Design the insulation between a motor's copper winding and the iron of one stator slot. Measured from the motor's axis, the slot runs from radius 30 to 43 mm. It is 5.6 mm wide at its inner end, each wall opens outward by 10°, and the bottom corners have a 1.5 mm radius. Under the tooth tips a 2.2 mm mouth lets the wires in. The stack of sheets is 50 mm long and has sharp punched edges at both ends. The winding works from a 200 V link, at class F temperatures, and 64 wires of 0.71 mm must still fit. A separate closure will shut the slot at the mouth. Each motor has 18 slots, so 90,000 pieces are needed a year.

At 90,000 a year I want a strip that a slot-lining machine can push in, so this is polyester laminate, cut flat and creased over a hot form into an open channel. It must be the grade saturated with class F resin, good for 155 °C; plain polyester film is rated for only 130 °C. It follows the slot's floor and both walls right up to the tooth tips, and no bare iron is left beside the wires.

The laminate is 0.5 mm thick. That still leaves roughly 80 mm² inside for 64 × 0.396 = 25.3 mm² of copper, so the coil can be drawn in without force. The length is 54 mm: 2 mm stands out at each end, where the wires bend over the sharp edge of the stack. The bottom corners keep the slot's radius outside, so the liner lies flat against the iron and passes heat to it.

CAD program (OpenSCAD, mm):

```openscad
// Slot liner. Covers the slot's walls right up to the tooth tips.

$fn = 96;

SHEET = 0.5;
SHEETS = 100;
STACK = SHEET * SHEETS;
SLOTS = 18;
SLOT_TOP = 30;
SLOT_BOTTOM = 43;
SLOT_TOP_W = 5.6;
SLOT_R = 1.5;
LINER_T = 0.5;
CUFF = 2;
SLOT_LENGTH = STACK + 2 * CUFF;
SLOT_SIDE = 180 / SLOTS;  // the slot opens by this angle a side, so the teeth are parallel
eps = 0.01;

function slot_half_width(x, inset) =
    SLOT_TOP_W / 2 + (x - SLOT_TOP) * tan(SLOT_SIDE) - inset / cos(SLOT_SIDE);

// One slot on +X, or what lies this far inside its walls.
module slot_shape(inset = 0, top = SLOT_TOP) {
    r = SLOT_R - inset;
    corner = SLOT_BOTTOM - SLOT_R;
    wall_end = corner - r * sin(SLOT_SIDE);  // where the wall runs into the corner's arc
    near = slot_half_width(top, inset);
    far = slot_half_width(wall_end, inset);
    hull() {
        polygon([[top, -near], [wall_end, -far], [wall_end, far], [top, near]]);
        for (side = [-1, 1])
            translate([corner, side * slot_half_width(corner, SLOT_R)])
                circle(r);
    }
}

difference() {
    linear_extrude(SLOT_LENGTH)
        slot_shape();
    translate([0, 0, -eps])
        linear_extrude(SLOT_LENGTH + 2 * eps)
            slot_shape(LINER_T, SLOT_TOP - eps);
}
```
